Two chemicals reach a spinning substrate through 4 mm plastic tubes. Design the swinging arm that hides these tubes and carries the nozzle head, 20 a year.

Datum: the floor of the socket in the arm's upright shaft, on its axis; X outward, Z up.
- Socket: 16.2 bore, 27 deep, with two M5 set screws at Z 7 and 20. The tubes come up through it.
- A splash hood grips the upright part between Z 101 and 108, on a 16 mm diameter.
- The stainless head takes the arm's end from X 295 to 320, centred at Z 140. Its nozzles hang at X 390, and it weighs 0.3 kg.
- The closed lid is at Z 182.

A hand may lean on the nozzles with 50 N. Developer and DI water splash the arm, which must be easy to wipe clean.

One bent tube does all of this: it is conduit and beam at once, with no joint to trap liquid. Socket and hood ask for 16 outside. A 2 mm wall leaves a 12 bore, in which two 4 mm tubes lie side by side with room to be pushed through.

The hood needs straight tube up to Z 108, and the level run is at 140, so the bend's centre line has a radius of 32. That is twice the diameter, and also gentle on the plastic tubes. The arm ends at X 320, the end of the head's seat.

Leaning is the worst load. 50 N at 390 mm makes 19.5 N m; over a section modulus of 275 mm³ that is 71 MPa, well under what annealed 316L yields at. The head's own 3 N hardly counts.

The head is welded on, and then both are electropolished, which smooths the surface for wiping.

The part in CadQuery (millimetres):

```python
"""Nozzle arm."""

import cadquery as cq

ARM_REACH = 390
ARM_TUBE = 16
ARM_WALL = 2
ARM_BEND = 32
ARM_SOCKET_Z = 718
NOZZLE_ARM_Z = 858
ARM_END = -70


def bent_tube(outside, wall, radius, reach, height):
    """A tube that starts upward and is bent in the XZ plane."""
    path = (
        cq.Workplane("XZ")
        .moveTo(0, 0)
        .lineTo(0, height - radius)
        .tangentArcPoint((radius, height), relative=False)
        .lineTo(reach, height)
    )
    return (
        cq.Workplane("XY")
        .circle(outside / 2)
        .circle(outside / 2 - wall)
        .sweep(path)
    )


result = bent_tube(ARM_TUBE, ARM_WALL, ARM_BEND, ARM_REACH + ARM_END, NOZZLE_ARM_Z - ARM_SOCKET_Z)
```
